Needed: 144,000 a year, twelve to a motor. The piece insulates the rear end of one stator tooth, anchors both ends of its coil and carries a circuit board that joins the coils. Radii are from the motor's axis, heights from the stack's end.

- Tooth 11 mm wide, shoe back at radius 38.5, yoke from 53.5; a free 3.0 mm hole at radius 56.5.
- Slot liners stand out 2.5 mm.
- Coil between radii 41 and 53.2, up to 7.2 mm high inside and 10.5 mm outside. The needle needs 3 mm along each slot's middle, 15° from the tooth's.
- Two square pins, 1 x 1 x 9 mm with 0.15 mm corner radii, on the tooth's centre line at radii 39.3 and 55, tips at 16.5 mm. The wire is wrapped on them under the board.
- Board: 1.6 mm thick, underside at 14 mm, with a 2.0 mm hole 3.6 mm beside the inner pin. It must stay put during soldering.
- The rotor turns at radius 36; free height 18 mm.

The piece must insulate, grip pins and hold a board, and one moulding in PA6-GF30 V0 does all three.

A 3.5 mm saddle lies between cheeks 8 and 11 mm high, just above the coil. A 2.8 mm peg locates it in the yoke. The inner cheek is 18 mm wide, which keeps the needle's lane open.

Each pin goes 3.5 mm into a round 1.15 mm hole. Across its corners the pin measures about 1.29 mm, so they bite and hold while the wire is wrapped. The holes open at 11 mm height, and two posts carry the board at 14 mm. That leaves 3 mm for the wraps.

The inner post ends in a stud through the board. Moulded with its head, which is 1 mm wider than the board's hole, it would keep the board off. So it is moulded plain, 1.8 mm thick and 4.2 mm long, which holds the same 10.7 mm³ as the filled hole and the head. Its tip is at 18.2 mm, 1.7 mm above the pins', so it leads the board onto them. Heat then swells it to fill the 2 mm hole and forms a head 3 mm across and 0.8 mm high, so the board needs no screws. The head's top is at 16.4 mm, within the free height of 18 mm; the staking is therefore done before the stator goes into the motor. The socket round the inner pin and post stays 1.7 mm clear of the rotor.

The part in build123d (millimetres):

```python
"""Terminal insulator, as moulded. Its plain stud leads the board onto the pins; heat then swells it to fill its hole and forms its head."""

from functools import cache
from math import radians, tan
from build123d import *

draft_in = 2.5
draft_moulded = 0.6
tooth_w, shoe_back, yoke_face = 11, 38.5, 53.5
peg_at, peg_d, peg_h, peg_play = 56.5, 3, 3, 0.2
liner_proud = 2.5
coil_inner = shoe_back + 2.5
saddle_t, cheek_t, cheek_w, inner_cheek_h, outer_cheek_h = 3.5, 1.2, 18, 8, 11
terminals = (39.3, 55)
terminal_sunk = 3.5
terminal_hole = 1.15
socket_d, post_d, post_side, post_h = 3.2, 2.7, 3.6, 14
stake_d = 1.8
stake_hole = 2
stake_head_d = 3
stake_head_h = 0.8
board_t = 1.6
LOW = (Align.CENTER, Align.CENTER, Align.MIN)
HIGH = (Align.CENTER, Align.CENTER, Align.MAX)


def lean(depth, angle=draft_in):
    return abs(depth) * tan(radians(angle))


def half_section(points):
    """A section to revolve about Z, from corners (r, z) or (r, z, fillet radius)."""
    with BuildSketch() as section:
        with BuildLine():
            Polyline([p[:2] for p in points], close=True)
        make_face()
        for r, z, radius in (p for p in points if len(p) > 2):
            fillet(section.vertices().sort_by_distance((r, z, 0))[0], radius)
    return Plane.XZ * section.sketch


def drafted(outline, start, end, angle):
    """A prism that has the outline at Z = start and narrows by the angle toward Z = end; a negative angle widens it."""
    with BuildPart() as prisms:
        for face in outline.faces():
            prism = extrude(Pos(0, 0, start) * face, amount=abs(end - start), dir=(0, 0, end - start), mode=Mode.PRIVATE).solid()
            add(prism.draft(prism.faces().filter_by(Plane.XY, reverse=True), Plane((0, 0, start), z_dir=(0, 0, end - start)), angle))
    return prisms.part


@cache
def make_tooth_insulator():
    """Stands on the front end of the tooth that lies on X: a saddle between two cheeks, and a peg into the stack. The inner cheek lies on the liners' ends."""
    with BuildPart() as insulator:
        with BuildSketch(Plane.YZ.offset(shoe_back - 1)) as saddle:
            Rectangle(tooth_w, saddle_t, align=(Align.CENTER, Align.MIN))
            fillet(saddle.vertices().group_by(Axis.Y)[-1], 1)
        extrude(amount=terminals[1] - shoe_back + 1)
        for r, thick, wide, foot, top in ((coil_inner - cheek_t / 2, cheek_t, cheek_w, liner_proud, inner_cheek_h), (terminals[1], 2 * (terminals[1] - yoke_face), cheek_w, 0, outer_cheek_h),
                                          (peg_at, peg_d + 2, peg_d + 3, 0, saddle_t)):
            with BuildSketch(mode=Mode.PRIVATE) as plan, Locations((r, 0)):
                RectangleRounded(thick, wide, 0.4)
            add(drafted(plan.sketch, foot, top, draft_moulded))
        with Locations((peg_at, 0, 0)):
            Cylinder((peg_d - peg_play) / 2, peg_h, align=HIGH)
        chamfer(insulator.edges().sort_by(Axis.Z)[0], 0.3)
    return insulator.part


def terminal_insulator(stake):
    """The same for the rear end, with a socket for each end of the coil and two posts for the connection ring. stake: corners (r, z) of the stud on the inner post."""
    inner, outer = terminals
    with BuildSketch() as socket, Locations((inner, post_side / 2)):
        SlotCenterToCenter(post_side, socket_d, rotation=90)
    with BuildPart() as stud:
        revolve(half_section([(0, 0), *stake, (0, stake[-1][1])]), Axis.Z)
    with BuildPart() as insulator:
        add(make_tooth_insulator())
        add(drafted(socket.sketch, liner_proud, outer_cheek_h, draft_moulded))
        with Locations((inner, post_side, outer_cheek_h), (outer, -post_side, outer_cheek_h)):
            Cone(post_d / 2, post_d / 2 - lean(post_h - outer_cheek_h, draft_moulded), post_h - outer_cheek_h, align=LOW)
        with Locations((inner, post_side, post_h)):
            add(stud.part)
        with Locations(*[(r, 0, outer_cheek_h) for r in terminals]):
            Hole(terminal_hole / 2, terminal_sunk)
    return insulator.part


stake_h = (stake_hole ** 2 * board_t + stake_head_d ** 2 * stake_head_h) / stake_d ** 2  # 4.2: as much plastic as fills the hole and forms the head

result = terminal_insulator([(stake_d / 2, 0), (stake_d / 2, stake_h)])
```
